We need the body that holds a servo motor's stator and joins its two end pieces; 5,000 a year, with shorter versions to follow. Datum: rear end, z = 0, top = +y.

- Stator: steel, 120.2 mm across, from z = 32 to 132, held without a key against 42.9 N m at 110 °C.
- Rear piece: 118 mm register, 7 deep. Front piece: 121 mm register, 7 deep, joint at z = 146. Both carry O-rings.
- Each end: four M5 screws entering 9.8 mm, radius 68, at 30° and every 90°. One 3 mm dowel, 5 deep, radius 69.5, at 149° in front and 329° behind.
- Top, 65 above the axis, flat for the power socket's pedestal, which is 41 mm wide: four M3 at x ±15.5, z = 26 ±15.5; 14 mm lead hole at z = 17; M4 earth screw at x = 6.5, z = 45.5.
- M8 bolt heads, 13 across, at radius 72.5 on the diagonals, driven from behind. Stay within 135 mm square.

It sheds much of 280 W in still air.

One section with several lengths to come points to an extrusion: 6063-T6, sawn, then bored, drilled and tapped.

The section is a 130 mm circle with four flat bands 85 mm wide. The bands give metal for the M5 threads. The recesses between them run the full length, so a key reaches the M8 bolts, and a 13 mm head clears the barrel by 1.0 mm. Grooves 3 mm deep add cooling surface and leave about 4.5 mm of wall over the stator. They don't make still air enough: at 110 °C in air of 40 °C, the housing's 0.07 m² sheds some 1.1 kW/m², about 80 W of the 280 W. Most of the rest must leave through the front piece, so the motor needs a metal mount that carries it away, or a lower rating.

The bore is 120 mm, so the stator is 0.2 tight. The housing is heated to 180 °C to go over it. At 110 °C about 0.08 is left, enough for several hundred newton metres. The bores step down from 121 to 120 to 118, so one chucking from the front cuts them all, and the last step stops the stator. Both mouths open over 15° ramps that squeeze the O-rings in without cutting them. The earth screw gets a bare spot face.

The part in CadQuery (millimetres):

```python
"""Housing: z = 0 at its rear end, +y up. A station (_Z) is measured from the motor's mounting face, which lies at z = 160."""

import math
import cadquery as cq

FRAME = 130
HALF = FRAME / 2
BAND = 85  # width of the housing's four sides, between the corner recesses
BAND_R = 1.2
GROOVE_W, GROOVE_FIRST, GROOVE_PITCH = 2.2, 18.2, 4.1
GROOVE_DEEP = 3
GROOVES_FREE_SIDE, GROOVES_SCREW_SIDE = 4, 3
FLANK_GROOVE_W, FLANK_GROOVE_AT = 3, (4.5, 10.5)  # from the side's face
LIP_R = 0.4
FLOOR_R = 0.8
TIE_R, TIE_ANGLE = 68, 30  # the four screws at each end of the housing
DOWEL_R = 69.5
FRONT_DOWEL_ANGLE = 149
REAR_DOWEL_ANGLE = 329
DOWEL_TIGHT = 2.98
DOWEL_PILOT = 2.8
DOWEL_REAM = 5.5
DOWEL_DRILL = 6.5
THREAD = {3: (0.5, 2.5, 3.4), 4: (0.7, 3.3, 4.5), 5: (0.8, 4.2, 5.5), 6: (1, 5, 6.6)}
DRILL_POINT = 140
FRONT_REGISTER_D = 121
REAR_REGISTER_D = 118
REGISTER_L = 7
RAMP_L, RAMP_H = 2, 0.55  # the 15 degree mouth of a bore that an O-ring enters
FLANGE_T = 14
HOUSING_L = 146
REAR_Z = -FLANGE_T - HOUSING_L
TIE_THREAD, TIE_DRILL = 12, 15
SOCKET_PITCH = 31
PIN_R = 6.5
POWER_SOCKET_Z = -134
LEAD_HOLE, LEAD_HOLE_Z = 14, -143
EARTH_X, EARTH_Z, SPOT_D, SPOT_DEEP = PIN_R, -114.5, 9, 0.3  # the earth screw, on a bare spot face, clear of the pedestal's sloping wall
SHEET_T, SHEETS = 0.5, 200
STACK_L = SHEET_T * SHEETS
STACK_Z = -28
STACK_REAR_Z = STACK_Z - STACK_L
STATOR_D = 120


def lean(height, degrees):
    return abs(height) * math.tan(math.radians(degrees))


def polar(radius, degrees):
    return radius * math.cos(math.radians(degrees)), radius * math.sin(math.radians(degrees))


def four(radius, first):
    return [polar(radius, first + 90 * k) for k in range(4)]


def turned(corners):
    """A body of revolution about z from corners (r, z)."""
    return cq.Workplane("XZ").polyline(corners).close().revolve(360, (0, 0, 0), (0, 1, 0))


def drilled(d, depth):
    """What a drill takes, from z = 0 downward."""
    return turned([(0, 0), (d / 2, 0), (d / 2, -depth), (0, -depth - lean(d / 2, 90 - DRILL_POINT / 2))])


def tapped(size, depth, drill_depth):
    """A blind thread with its tap drill, from z = 0 downward."""
    return drilled(THREAD[size][1], drill_depth).union(cq.Workplane("XY").circle(size / 2).extrude(-depth))


def dowel_hole():
    """Drilled and reamed, from z = 0 downward."""
    return drilled(DOWEL_PILOT, DOWEL_DRILL).union(cq.Workplane("XY").circle(DOWEL_TIGHT / 2).extrude(-DOWEL_REAM))


def cross_body():
    """The outline that the housing shares with its two end pieces: four flat sides on a circle."""
    b = BAND / 2
    s = math.sqrt(HALF**2 - b**2)  # where the circle meets a side's flank
    m = HALF * math.sqrt(0.5)
    return (
        cq.Workplane("XY")
        .moveTo(HALF, -b).lineTo(HALF, b).lineTo(s, b).threePointArc((m, m), (b, s)).lineTo(b, HALF)
        .lineTo(-b, HALF).lineTo(-b, s).threePointArc((-m, m), (-s, b)).lineTo(-HALF, b)
        .lineTo(-HALF, -b).lineTo(-s, -b).threePointArc((-m, -m), (-b, -s)).lineTo(-b, -HALF)
        .lineTo(b, -HALF).lineTo(b, -s).threePointArc((m, -m), (s, -b)).close()
        .extrude(HOUSING_L)
        .edges("|Z").fillet(BAND_R)
    )


FRONT_DOWEL, REAR_DOWEL = polar(DOWEL_R, FRONT_DOWEL_ANGLE), polar(DOWEL_R, REAR_DOWEL_ANGLE)
STATOR_SHOULDER = STACK_REAR_Z - REAR_Z
SOCKET_HOLES = [(x * SOCKET_PITCH / 2, y * SOCKET_PITCH / 2) for x, y in ((1, 1), (-1, 1), (-1, -1), (1, -1))]
HOUSING_BORE = [(FRONT_REGISTER_D / 2 + RAMP_H, HOUSING_L), (FRONT_REGISTER_D / 2, HOUSING_L - RAMP_L),
                (FRONT_REGISTER_D / 2, HOUSING_L - REGISTER_L - 0.5), (STATOR_D / 2, HOUSING_L - REGISTER_L - 2),
                (STATOR_D / 2, STATOR_SHOULDER), (REAR_REGISTER_D / 2, STATOR_SHOULDER), (REAR_REGISTER_D / 2, RAMP_L), (REAR_REGISTER_D / 2 + RAMP_H, 0)]


def groove(width):
    """A cooling groove that sinks from x = 0 toward -x, with round lips and a round floor."""
    w = width / 2
    return (
        cq.Workplane("XY")
        .moveTo(1, w + 1)
        .lineTo(0, w + 1)
        .lineTo(0, w + LIP_R)
        .tangentArcPoint((-LIP_R, w), relative=False)
        .lineTo(-GROOVE_DEEP + FLOOR_R, w)
        .tangentArcPoint((-GROOVE_DEEP, w - FLOOR_R), relative=False)
        .lineTo(-GROOVE_DEEP, -w + FLOOR_R)
        .tangentArcPoint((-GROOVE_DEEP + FLOOR_R, -w), relative=False)
        .lineTo(-LIP_R, -w)
        .tangentArcPoint((0, -w - LIP_R), relative=False)
        .lineTo(0, -w - 1)
        .lineTo(1, -w - 1)
        .close()
        .extrude(HOUSING_L)
    )


def grooved_body():
    side_groove, flank_groove = groove(GROOVE_W), groove(FLANK_GROOVE_W)
    body = cross_body()
    for side in range(4):
        first = side % 2  # top and bottom keep a wider flat, for the pedestal
        rows = [GROOVE_FIRST + k * GROOVE_PITCH for k in range(first, GROOVES_SCREW_SIDE)]
        rows += [-GROOVE_FIRST - k * GROOVE_PITCH for k in range(first, GROOVES_FREE_SIDE)]
        grooves = [side_groove.translate((HALF, y, 0)) for y in rows]
        grooves += [
            flank_groove.rotate((0, 0, 0), (0, 0, 1), way * 90).translate((HALF - at, way * BAND / 2, 0))
            for at in FLANK_GROOVE_AT for way in (1, -1)
        ]
        for tool in grooves:
            body = body.cut(tool.rotate((0, 0, 0), (0, 0, 1), 90 * side))
    return body


housing = grooved_body().cut(turned([(0, HOUSING_L), *HOUSING_BORE, (0, 0)]))

for z, flip, dowel in ((HOUSING_L, 0, FRONT_DOWEL), (0, 180, REAR_DOWEL)):
    tie_hole = tapped(5, TIE_THREAD, TIE_DRILL).rotate((0, 0, 0), (1, 0, 0), flip)
    for x, y in four(TIE_R, TIE_ANGLE):
        housing = housing.cut(tie_hole.translate((x, y, z)))
    housing = housing.cut(dowel_hole().rotate((0, 0, 0), (1, 0, 0), flip).translate((*dowel, z)))

# under the pedestal
top = cq.Plane(origin=(0, HALF, 0), xDir=(1, 0, 0), normal=(0, -1, 0))
housing = housing.cut(
    cq.Workplane(top)
    .pushPoints([(0, LEAD_HOLE_Z - REAR_Z)])
    .circle(LEAD_HOLE / 2)
    .pushPoints([(EARTH_X, EARTH_Z - REAR_Z)])
    .circle(4 / 2)
    .pushPoints([(x, POWER_SOCKET_Z - REAR_Z + z) for x, z in SOCKET_HOLES])  # tapped right through the wall, 7 to 8 mm here; the screws enter by 5.1
    .circle(3 / 2)
    .extrude(HALF / 4)
)
housing = housing.cut(
    cq.Workplane(top).pushPoints([(EARTH_X, EARTH_Z - REAR_Z)]).circle(SPOT_D / 2).extrude(SPOT_DEEP)
)

result = housing
```
